A removable fuse holder hangs in a hinge on two stubs, and 100 A must leave through the two bronze cams beside them. Design the fixed contact that presses on both. Datum: the hinge axis and the mid-plane; "below" is toward the insulator.

- Cams: 12.2 mm radius, centred 4.5 mm behind the axis, from 13.5 to 27.2 mm each side of the mid-plane. Press on their undersides with at least 25 N each.
- Mounting face: upright, 40 mm behind the axis. M8 bolt 51 mm below the axis; two 3 mm rivets 32 mm below it, 22 mm each side.
- A 40 mm wide terminal clamps over the bolt, from 39 mm below the axis downward.
- From 45 mm below the axis downward, the hinge's gussets stand 20.5 mm each side, in front of the mounting face.
- On each cheek a lug reaches in to 18 mm off the mid-plane. Its underside slopes from 16 mm below the axis, 24 mm behind it, to 13 mm below, 11.5 mm behind.
- Hinge cheeks stand 27.5 mm each side. The holder's tube end fills 16 mm each side, and a lever 8.1 mm each side passes between.
- At most 3.5 A/mm² in the strip, away from the rivet holes.
- Outdoors; 20,000 a year.

One strip with two sprung leaves reaches both cams and leaves the middle open for the holder. I stamp it from 1.5 mm phosphor bronze, which conducts and springs, then silver it.

Each leaf is 10 mm wide, from 17 to 27 mm off the mid-plane. That clears the tube end by 1 mm and the cheek by 0.5 mm. Beyond the rivet holes they have 30 mm² together, or 3.3 A/mm².

The foot stands flat on the mounting face under the terminal, with the rivets just below the bend. The leaves then run forward, rising 15°, and touch the cams tangentially. The 4 mm inside radius suits spring temper.

A leaf's free length of about 45 mm, round the bend to the rivet heads, gives 10 N/mm. The part is drawn loaded, so the die must set the leaves about 3 mm higher. That gives 30 N a leaf at about 330 MPa. With the holder out, the leaves come up against the cheeks' lugs; loaded, they stand 1.4 mm clear of them.

The part in OpenSCAD (millimetres):

```openscad
// Lower contact.

$fn = 96;

INSERT_X = 163;
INSERT_T = 8;
BOLT_Y = 65;
BOLT_HOLE = 9;
INSERT_TOP = 77;
STRIP_T = 1.5;
STRIP_R = 4;
SMALL_RIVET_HOLE = 3.2;
LOWER_W = 40;
HINGE = [213, 116];
WEB_X = INSERT_X + INSERT_T / 2 - HINGE[0];
WEB_T = 6;
WEB_END = -62;
NOTCH_Y = INSERT_TOP - HINGE[1];  // lets the lever by as the holder is lifted out
NOTCH_HALF = 10;
CHEEK_FOOT = -45;
CAM_AT = [-4.5, 0];
CAM_R = 12.2;
LEAF_ANGLE = 15;
LEAF_L = 42.5;
LEAF_IN = 17;
LEAF_OUT = 27;
HINGE_RIVETS = [for (side = [-1, 1]) [-32, side * (LEAF_IN + LEAF_OUT) / 2]];
eps = 0.01;

function polar(r, angle, start = [0, 0]) = start + r * [cos(angle), sin(angle)];

function unit(v) = v / norm(v);

// The points of corner p, rounded to radius r, on the way from a to b.
function corner(a, p, b, r) =
    r == 0 ? [p] :
    let (
        u = unit(a - p),
        v = unit(b - p),
        half_angle = acos(u * v) / 2,
        m = unit(u + v),
        centre = p + m * r / sin(half_angle),
        middle = atan2(-m[1], -m[0]),
        sweep = sign(cross(u, v)) * (90 - half_angle),
        n = ceil($fn * abs(sweep) / 180)
    )
    [for (k = [0:n]) polar(r, middle + sweep * (1 - 2 * k / n), centre)];

function xy(c) = [c[0], c[1]];

// A face from its corners, [x, y, radius].
module outline(corners) {
    n = len(corners);
    polygon([
        for (i = [0:n - 1])
            each corner(xy(corners[(i + n - 1) % n]), xy(corners[i]), xy(corners[(i + 1) % n]), corners[i][2])
    ]);
}

// Holes right through the piece, along x.
module pierce(places, d) {
    rotate([90, 0, 90])
        linear_extrude(height = 200, center = true)
            for (p = places)
                translate(p) circle(d = d);
}

// The section of a leaf that stands so far in front of the mounting face and below the cam.
module leaf(depth, thick, radius, foot) {
    x = WEB_X + WEB_T + depth + thick / 2;
    touch = polar(CAM_R + depth + thick / 2, LEAF_ANGLE - 90, CAM_AT);
    knee = [x, touch[1] - (touch[0] - x) * tan(LEAF_ANGLE)];
    tip = polar(LEAF_L - depth, LEAF_ANGLE, knee);
    mitre = thick / 2 / cos((90 - LEAF_ANGLE) / 2);
    mitre_angle = 135 + LEAF_ANGLE / 2;

    outline([
        [x - thick / 2, foot, 0],
        concat(polar(mitre, mitre_angle, knee), [radius + thick]),
        concat(polar(thick / 2, LEAF_ANGLE + 90, tip), [0]),
        concat(polar(thick / 2, LEAF_ANGLE - 90, tip), [0]),
        concat(polar(-mitre, mitre_angle, knee), [radius]),
        [x + thick / 2, foot, 0]
    ]);
}

half = [
    [WEB_END, LOWER_W / 2, 3],
    [CHEEK_FOOT + 0.5, LOWER_W / 2, 1],
    [NOTCH_Y, LEAF_OUT, 2],
    [0, LEAF_OUT, 0],
    [0, LEAF_IN, 0],
    [-31, LEAF_IN, 2],
    [NOTCH_Y, NOTCH_HALF, 2]
];

difference() {
    intersection() {
        linear_extrude(height = 2 * (LEAF_OUT + eps), center = true)
            leaf(0, STRIP_T, STRIP_R, WEB_END - eps);
        translate([WEB_X, 0, 0])
            rotate([90, 0, 90])
                linear_extrude(height = 20 - WEB_X)
                    outline(concat(
                        [for (i = [len(half) - 1:-1:0]) half[i]],
                        [for (c = half) [c[0], -c[1], c[2]]]
                    ));
    }
    pierce([[BOLT_Y - HINGE[1], 0]], BOLT_HOLE);
    pierce(HINGE_RIVETS, SMALL_RIVET_HOLE);
}
```
